The supply cable of a 63 A breaker pole is clamped against this part, which passes the current to a bimetal strip and also sets where that strip's free end stands. Measured from the terminal screw's axis and the top face of this part, on which that screw stands, the cage is 8.8 mm wide inside and 8.4 long; the bimetal, 6 mm wide and 43 long, stands upright with its near face 12.75 mm inward and its foot 16.9 mm down. Its free end must be adjustable by 2 mm after the shell is closed, with a key through a hole in the shell's end, 12.9 mm down, and no current may bypass the bimetal. 120,000 a year.

If a screw pressed on the bimetal itself, it could carry current round part of it. So the copper strip makes a loop: down, across and up again, with the bimetal brazed to the last leg over 5.5 mm. A set screw in the outer leg pushes the inner leg away. Both legs are copper at nearly the same voltage, so the bimetal still carries all the current.

The screw acts 6.25 mm above the loop's bottom and the bimetal ends 45 mm above it. One turn of M2.5 (0.45 mm) therefore moves the free end about 3 mm, and two thirds of a turn covers the range.

The strip is 1.5 x 7.5 mm, 11 mm² or 5.6 A/mm²; beside the screw's hole 7.5 mm² is left, over a very short length. A collar drawn and tapped in the progressive die makes the thread 2.6 mm long. Tin is plated on after brazing.

The part in OpenSCAD (millimetres):

```openscad
// Supply tongue. The adjusting screw spreads its loop, copper against copper, so that no current passes round the bimetal.
// x runs from the pole's middle toward the cable, y up from the breaker's foot:
// the terminal screw's axis is at x = 33.5, and the face on which it stands at y = 27.2.

$fn = 96;

TERMINAL = 33.5;
COPPER = 1.5;
TONGUE_Y = 26.45;
TONGUE_W = 7.5;
CAGE_L = 8.4;
BIMETAL = [1.5, 43, 6];
BIMETAL_X = 20;
LOOP_W = 5.4;
LOOP_Y = 8.05;
ADJUST_Y = 14.3;
ADJUST_COLLAR = 1.1;
TONGUE_X = BIMETAL_X + BIMETAL[0] / 2 + COPPER / 2;
LOOP_X = TONGUE_X + LOOP_W;

function unit(v) = v / norm(v);
function left(v) = [-v[1], v[0]];

// Arc round corner p between directions u and v, shifted to the left by shift.
function bend(p, u, v, radius, shift) =
    let (
        turn = atan2(cross(u, v), u * v),
        s = sign(turn),
        centre = p + radius * (s * left(u) - tan(abs(turn) / 2) * u),
        start = atan2(u[1], u[0]),
        steps = $fn / 4
    )
    [for (i = [0 : steps])
        let (a = start + turn * i / steps)
        centre + (shift - s * radius) * [-sin(a), cos(a)]];

// One side of the sheet: the rounded centre line, shifted to the left.
function side(points, radius, shift) =
    let (
        n = len(points),
        dirs = [for (i = [0 : n - 2]) unit(points[i + 1] - points[i])]
    )
    [
        points[0] + shift * left(dirs[0]),
        for (i = [1 : n - 2]) each bend(points[i], dirs[i - 1], dirs[i], radius, shift),
        points[n - 1] + shift * left(dirs[n - 2])
    ];

// Sheet bent along a centre line, with this inside radius.
module strip(points, thickness, radius, width) {
    a = side(points, radius + thickness / 2, thickness / 2);
    b = side(points, radius + thickness / 2, -thickness / 2);
    linear_extrude(width, center = true)
        polygon(concat(a, [for (i = [len(b) - 1 : -1 : 0]) b[i]]));
}

module tongue() {
    difference() {
        union() {
            strip([[TERMINAL + CAGE_L / 2, TONGUE_Y], [LOOP_X, TONGUE_Y], [LOOP_X, LOOP_Y],
                   [TONGUE_X, LOOP_Y], [TONGUE_X, ADJUST_Y + 1.5]],
                  COPPER, 1.2, TONGUE_W);
            // collar of the screw
            translate([LOOP_X, ADJUST_Y, 0])
                rotate([0, -90, 0])
                    cylinder(d = 2.5 + COPPER, h = COPPER / 2 + ADJUST_COLLAR);
        }
        translate([LOOP_X, ADJUST_Y, 0])
            rotate([0, 90, 0])
                cylinder(d = 2.5, h = 4, center = true);
    }
}

tongue();
```
